Design the part on a robot's turret that runs into the stop on the base when the turret reaches the end of its turn.

- It is held in a blind socket in the turret's underside, 35 mm across and 52 mm deep. Heights are from the socket's mouth.
- An M8 set screw enters the socket from the side, 38 mm up.
- The stop on the base is a steel lever head with an upright face. Its top lies 53.5 mm below the mouth. Fixed iron cheeks begin 70 mm below and must not be touched.
- The socket's axis is 202 mm from the turning axis, and the drive's peak torque is 4,575 N m, from either side. This must leave no lasting bend.
- In an overrun at speed the part should give way without breaking off, and be easy to renew.
- 1,200 a year, indoors.

The drive pushes with 4,575 / 0.202 = 22.6 kN. I let the pin reach 66 mm below the socket, which overlaps the lever by 12 mm and clears the cheeks by 4. The push then acts about 60 mm from the root.

At 35 mm diameter, the full width of the socket, the root sees about 325 MPa. Normalised S355 yields at 345, so the pin springs back, though with little to spare. I leave it soft on purpose: in an overrun it gives way fully at roughly 41 kN and stretches far before it cracks. A hardened pin could snap.

It is turned from bar, 118 mm long, with 0.04 mm of play in the socket. A neck 9 mm wide and 2 mm deep takes the set screw's tip, so the pin cannot drop out, and a new one goes in from below.

CAD program (CadQuery, mm):

```python
"""Stop pin. It stands as in the robot: z points up from the underside of the base, and the socket's mouth is at z = 294."""

import cadquery as cq

LEAD = 0.5  # lead-in chamfer
PLAY = 0.04  # off the diameter of a pilot


def land(d, start, end):
    """A cylinder of diameter d between two heights."""
    return cq.Workplane("XY", origin=(0, 0, start)).circle(d / 2).extrude(end - start)


STOP_PIN = 35
CHEEK_TOP = 224
PIN_UNDER = CHEEK_TOP + 4
PIN_TOP = 346
PIN_SCREW = 332
PIN_NECK = STOP_PIN - 4

lower = land(STOP_PIN - PLAY, PIN_UNDER, PIN_SCREW - 4.5).faces("<Z or >Z").edges().chamfer(LEAD)
neck = land(PIN_NECK, PIN_SCREW - 4.5, PIN_SCREW + 4.5)
upper = land(STOP_PIN - PLAY, PIN_SCREW + 4.5, PIN_TOP).faces("<Z or >Z").edges().chamfer(LEAD)

pin = lower.union(neck).union(upper)

result = pin
```
